A valve's electrical plug sits over a small square opening in a manifold block, and dust must stay out of the circuit board below. When no valve is fitted, a cap with the same plug shape takes its place.

From the centre of the opening:
- The opening is 4.6 mm square, at the bottom of a recess 6.5 mm square and 1.2 mm deep.
- The plug is 5 mm square and reaches 1.2 mm below its shoulder. The shoulder stops 0.3 mm above the recess's rim.
- There is no air pressure here.
- The seal must stay in the block each time the plug is pulled.
- Cabinet air at -10 to 50 °C; 100,000 a year.

The shoulder stops short of the rim, so a seal pressed from above would depend on a small gap. I seal on the plug's sides instead, with a square ring moulded in nitrile.

The ring is 1 mm wide. Between the 5 mm plug and the 6.5 mm recess there is 0.75 mm on each side, which squeezes it 25%. It is 1.5 mm high, so it fills the recess and just reaches the shoulder.

Outside it measures 6.7 mm, 0.1 mm a side more than the recess. That press fit keeps it in the block when the plug comes out. The 4.7 mm hole lines up with the opening below, so the ring rests on the recess floor all round.

The part in CadQuery (millimetres):

```python
"""Socket gasket."""

import cadquery as cq

EDGE_R = 0.4
CORE_R = 0.6
SOCKET_SEAT = 6.5
SEAL_H = 1.5

side = SOCKET_SEAT - 0.8
width = 1
height = SEAL_H

core = (
    cq.Workplane("XY")
    .rect(side - width, side - width)
    .extrude(height)
    .edges("|Z")
    .fillet(CORE_R)
)

result = (
    cq.Workplane("XY")
    .rect(side + width, side + width)
    .extrude(height)
    .edges("|Z")
    .fillet(EDGE_R)
    .cut(core)
)
```
